Holds the cord sheaves on top of a filter canister, so that a person beside it can pull a cleaning brush up and down. Datum: canister axis, x outward along the arm, z from the canister's top face.
- The top is a flat plate, 516 mm across. An air neck fills it out to x = 125.
- Lifting cord: comes up at x = 140, y = 13, through a guide with an 8 mm head, and goes down at x = 303, y = 13.
- Return cord: comes up outside the plate at x = 263, y = -13, and goes down at x = 303, y = -13.
- Cords are 3 mm. Sheaves are 46 mm across and 26 mm wide, turn the cord at 20 mm radius, and run on M6 bolts.
- Hard pull: 250 N on one cord.
- Dusty air indoors; 800 a year.

A channel open at the top holds both ends of each axle and lets the sheaves drop in. Two sheaves side by side take 52 mm, so the inside is 53 mm wide.

The cords fix the axles. Each stands 20 mm outward of the cord that rises to it, at x = 160 and x = 283. At 27 mm up, the sheaves clear the floor by 2 mm, and the 50 mm walls reach to their tops.

The arm runs from x = 130, just clear of the neck, to 318. Pulling the return cord puts 500 N at x = 283, 25 mm beyond the plate's edge. Two rivets at x = 194, in the gap between the sheaves, hold the arm down with about 100 N each.

Three 8 mm holes take grommets for the cords. The fourth is 12 mm and clears the guide's head.

It is 2 mm DC01, laser-cut, bent and zinc-plated.

The model, in OpenSCAD:

```openscad
// Cleaner arm.

$fn = 96;

BODY = 2;
HOLE_M6 = 6.6;
HOLE_RIVET = 4.2;
ARM_FROM = 130;
ARM_TO = 318;
ARM_H = 50;
ARM_RIVET = 194;
CORD_IN = 140;
CORD_UP = 263;
CORD_Y = 13;
SHEAVE_R = 20;
AXLE_H = 27;
GROMMET_HOLE = 8;
CORD_OUT = CORD_UP + 2 * SHEAVE_R;
ARM_W = 4 * CORD_Y + 1 + 2 * BODY;

// Holes through the sheet that lies at each place.
module pierce(places, d, depth = 12) {
    for (p = places)
        translate(p)
            cylinder(d = d, h = 2 * depth, center = true);
}

ARM_HOLES = [for (y = [-CORD_Y, CORD_Y]) [ARM_RIVET, y]];
CORD_HOLES = [[CORD_IN, CORD_Y], [CORD_UP, -CORD_Y], [CORD_OUT, CORD_Y], [CORD_OUT, -CORD_Y]];
AXLES = [for (x = [CORD_IN + SHEAVE_R, CORD_UP + SHEAVE_R]) [x, AXLE_H]];

// Rectangle that stands on y = 0, with its two lower corners rounded.
module trough(w, h, r) {
    hull() {
        for (side = [-1, 1])
            translate([side * (w / 2 - r), r])
                circle(r);
        translate([-w / 2, r])
            square([w, h - r]);
    }
}

module sheave_channel(start, end, axles) {
    difference() {
        translate([start, 0, 0])
            rotate([90, 0, 90])
                linear_extrude(end - start)
                    difference() {
                        trough(ARM_W, ARM_H, 2 * BODY);
                        translate([0, BODY])
                            trough(ARM_W - 2 * BODY, ARM_H, BODY);
                    }
        rotate([90, 0, 0])
            pierce(axles, HOLE_M6, ARM_W);
    }
}

difference() {
    sheave_channel(ARM_FROM, ARM_TO, AXLES);
    pierce(ARM_HOLES, HOLE_RIVET);
    pierce([CORD_HOLES[0]], GROMMET_HOLE + 4); // clears the cord guide in the canister's top
    pierce([for (i = [1 : len(CORD_HOLES) - 1]) CORD_HOLES[i]], GROMMET_HOLE);
}
```
